A flame detector's upper stack is held together by one nut, which users take off by hand to clean the collector. It presses a wave washer onto the igniter housing, and so keeps steady pressure on PTFE insulators below.

Datum: the upper end of the stainless collector housing, which has an M18x1 outside thread running down 10.5 mm from there. Heights above it are positive.

- Igniter housing: flange 16.4 mm across, its top at +2; above that a 12 mm neck.
- Wave washer: 12.3 x 16 mm, 0.5 mm thick when flat, on that flange.
- Igniter plug: sticks out sideways from the neck, lowest point +6.8.
- Another nut below: its top at -7.
- Cover round the stack: 23.4 mm clear inside.

The detector is heated and everything here gets hot. 2,000 a year, please.

Users undo this nut by hand after it has been hot, so it is brass C360: it doesn't seize on a stainless thread, and it turns and knurls quickly from bar.

It is a cap with a hole. The M18x1 thread is 6 mm long. Above it a 17 mm bore, 2 mm high, clears the 16.4 mm flange and the washer. A lip 1.5 mm thick closes in to 12.4 mm, so it presses on the washer and passes the 12 mm neck with 0.2 mm all round.

With the washer flat, the lip's underside is at +2.5 and its top at +4, which leaves 2.8 mm below the igniter plug. The lower end is then at -5.5, 1.5 mm above the other nut, so the washer always takes the load first.

The outside is 22 mm across, knurled, and fits the cover's 23.4 mm. Both outer edges are chamfered 0.4 mm for the fingers.

CAD program (OpenSCAD, mm):

```openscad
// Top nut. z = 0 is its lower end, at -5.5 from the brief's datum with the washer flat. Thread and knurl are drawn plain.

$fn = 96;

// (radius, height)
profile = [
    [9, 0], [10.6, 0], [11, 0.4], [11, 9.1], [10.6, 9.5],
    [6.2, 9.5], [6.2, 8], [8.5, 8], [8.5, 6], [9, 6]
];

rotate_extrude()
    polygon(profile);
```
